A circuit breaker's handle works its two snap springs through this lever, 100,000 a year. It rocks in open-topped seats of 2.6 mm radius in two side plates, 1.5 mm thick and 21 mm apart, between cover walls 24.3 mm apart, while toggle links sweep across the pivot line between the plates; from the pivot, the plates' stop edges run to 15.7 mm towards ON and 21.8 out, and to 16.6 towards OFF and 19.7 out, and must stop it at 21.7° and 6.5° of lean. With the lever upright, a 3 mm pin 3 towards ON and 32.2 out takes the spring loops, which reach 2.9 past its centre and pull 101 N each towards the pivot; another, 10.2 towards OFF and 22.5 out, resets the cradle and holds the handle, which saddles a top 13 wide at 37 out and may see 150 N at 61.5 out.

The toggle links sweep across the pivot line, so a pivot pin from plate to plate is ruled out. The lever is a bridge with two legs that stand in the plane of the side plates. Each leg ends in a round foot of 2.5 mm radius that rocks in its seat, and the pull of the springs keeps it there.

The legs' flanks lie flat on the plates' edges at both ends of the swing. That takes a push on the handle far from the pivot: 150 × 61.5 / 25.8 = 358 N, or 179 N a leg. Towards OFF the legs widen to leave at least 2.5 mm of steel round the reset pin. The bridge's underside is 35.5 mm out, 0.4 mm clear of the spring loops.

It is bent from 1.5 mm DC01 in a progressive die and zinc plated. The pin seats are drilled and reamed after bending, so that both legs are in line, and at 2.97 mm they grip the 3 mm pins.

The model, in FreeCAD:

```python
"""Lever."""

import FreeCAD as App
import Part
from FreeCAD import Vector

POLE_W = 21
STEEL_T = 1.5
DOWEL_SEAT = 2.97
LEVER_TOP, LEVER_W, LEVER_R, LEVER_FOOT = 37, 13, 0.8, 2.5
ON_FLANK, OFF_FLANK = [(1.5, 1.7), (LEVER_W / 2, 26)], [(-1.5, 1.7), (-14.3, 21.5)]
SPRING_PIN, RESET_PIN = (3, 32.2), (-10.2, 22.5)
PLATE_X = (POLE_W + STEEL_T) / 2


def rounded(*corners, r=0):
    """Makes a polygon face across x with corners of radius r; a third number gives a corner its own."""
    points, bends = [Vector(-POLE_W, c[0], c[1]) for c in corners], []
    for before, point, after, corner in zip(points[-1:] + points, points, points[1:] + points, corners):
        radius = corner[2] if len(corner) == 3 else r
        a, b = (before - point).normalize(), (after - point).normalize()
        run, middle = radius * (a + b).Length / (a - b).Length, radius * (2 / (a - b).Length - 1)
        bends.append([point + a * run, point + (a + b).normalize() * middle, point + b * run] if radius else [point])
    edges = []
    for bend, following in zip(bends, bends[1:] + bends):
        if len(bend) > 1:
            edges.append(Part.Arc(*bend).toShape())
        edges.append(Part.LineSegment(bend[-1], following[0]).toShape())
    return Part.Face(Part.Wire(edges))


def discs(d, *places):
    """Makes cylinders along x, centred on places in the YZ plane."""
    return [Part.makeCylinder(d / 2, 2 * POLE_W, Vector(-POLE_W, y, z), Vector(1, 0, 0)) for y, z in places]


def block(x, top, r):
    """Makes a block from -x to x, its two upper edges along y rounded to r."""
    bottom = -LEVER_FOOT - 1  # clear of the round foot
    box = Part.makeBox(2 * x, 4 * LEVER_W, top - bottom, Vector(-x, -2 * LEVER_W, bottom))
    edges = [e for e in box.Edges if e.CenterOfMass.z > top - 0.01 and abs(e.CenterOfMass.x) > x - 0.01]
    return box.makeFillet(r, edges)


drilled = True

y = LEVER_W / 2
strip = block(PLATE_X + STEEL_T / 2, LEVER_TOP, LEVER_R + STEEL_T).cut(
    block(PLATE_X - STEEL_T / 2, LEVER_TOP - STEEL_T, LEVER_R))

outline = rounded(*ON_FLANK, (y, LEVER_TOP + 1), (-y, LEVER_TOP + 1), (-y, 29, 1), (OFF_FLANK[1][0], 25.5, 2), *reversed(OFF_FLANK))
profile = outline.extrude(Vector(2 * POLE_W, 0, 0))
profile = profile.fuse(discs(2 * LEVER_FOOT, (0, 0))[0]).removeSplitter()
if drilled:
    for disc in discs(DOWEL_SEAT, SPRING_PIN, RESET_PIN):
        profile = profile.cut(disc)

lever = strip.common(profile).removeSplitter()

result = lever
Part.show(result)
```
